Design the removable fitting that joins a clamped hose of 6 mm bore to a furnace pyrometer. Each instrument takes three, two for water and one for air, so 3,000 a year.

All three ports are alike. From the flat outer face inward there is a lead-in and an 8.8 bore to 2.2 deep, then M8 × 1 thread to 12.5 deep. The flat face is 11 across on the water ports. On the air port it is a 14 mm spot face, sunk 1 mm. The water ports are stainless 304, the air port aluminium.

The fitting must seal at 6 bar and come off with a spanner. It passes 3 L/min of water or 5 Nm³/h of air. Someone may pull the hose sideways with 50 N. Surroundings reach 180 °C, and the water must not corrode it.

Stainless 304 resists the water, and hexagon bar of 10 across flats gives the spanner faces without milling; the rest is turned. The corners measure 11.5, so they fit the 14 mm spot face.

Under the hexagon a 6.5 neck carries a 6.5 × 1.5 O-ring. In the 8.8 port it is squeezed 23%, and the hexagon stops metal to metal. The stub is 10.5 long and ends 2 mm short of the thread's end, so it can't bottom first. Threads of 304 can gall and seize in the 304 water ports, so the stub gets anti-seize paste before it is screwed in.

The hose slides over three ridges, 7 mm across and 6 mm apart. Each rises gently from the tip and drops steeply behind, so the hose goes on more easily than it comes off. Beyond them is plain shank for the clamp. With a square edge the tip would be 6.2 across, 0.2 more than the hose's bore, and the hose would catch on it. So the tip has a 0.5 mm × 45° chamfer, down to 5.2 across.

The bore is 4 mm, where 3 L/min runs at 4 m/s. That leaves the neck strong enough: 50 N at 49 mm gives 106 MPa, about half of yield when cold. At 180 °C 304 yields at about 145 MPa, so the neck is then at 73% of yield and still holds.

The part in OpenSCAD (millimetres):

```openscad
// Hose barb.

$fn = 96;

GLAND_W = 2.2;
BARB_M = 8;
BARB_STUB = 10.5;
BARB_NECK = 6.5;
BARB_L = 47;
BARB_AF = 10;
BARB_HEX = 6;
BARB_CONE = 6;
// for hose of 6 bore
BARB_D = 7;
BARB_ROOT = 6.2;
BARB_BORE = 4;
TOOTH = 6;
TEETH = 3;

STUB_CHAMFER = 0.7;
HEX_CHAMFER_LOW = 0.3;
HEX_CHAMFER_TOP = 0.7;
// leads the hose on
TIP_CHAMFER = 0.5;
eps = 0.01;

corners = BARB_AF / cos(30);
teeth = [
    for (k = [TEETH : -1 : 1])
        each [
            [BARB_ROOT / 2, BARB_L - k * TOOTH - 1],
            [BARB_D / 2, BARB_L - k * TOOTH + 0.5]
        ]
];

// Half section of the round piece: points are [radius, z].
module section() {
    polygon([
        [BARB_BORE / 2, -BARB_STUB],
        [BARB_M / 2 - STUB_CHAMFER, -BARB_STUB],
        [BARB_M / 2, -BARB_STUB + STUB_CHAMFER],
        [BARB_M / 2, -GLAND_W],
        [BARB_NECK / 2, -GLAND_W],
        [BARB_NECK / 2, 0],
        [corners / 2 - HEX_CHAMFER_LOW, 0],
        [corners / 2, HEX_CHAMFER_LOW],
        [corners / 2, BARB_HEX - HEX_CHAMFER_TOP],
        [corners / 2 - HEX_CHAMFER_TOP, BARB_HEX],
        [(BARB_AF - 1) / 2, BARB_HEX],
        [BARB_D / 2, BARB_HEX + BARB_CONE],
        [BARB_D / 2, BARB_L - (TEETH + 1) * TOOTH + 0.5],
        each teeth,
        [BARB_ROOT / 2, BARB_L - TIP_CHAMFER],
        [BARB_ROOT / 2 - TIP_CHAMFER, BARB_L],
        [BARB_BORE / 2, BARB_L]
    ]);
}

difference() {
    rotate_extrude() section();

    // hexagon flats
    translate([0, 0, -eps])
        linear_extrude(BARB_HEX + 2 * eps)
            difference() {
                circle(corners);
                circle(corners / 2, $fn = 6);
            }
}
```
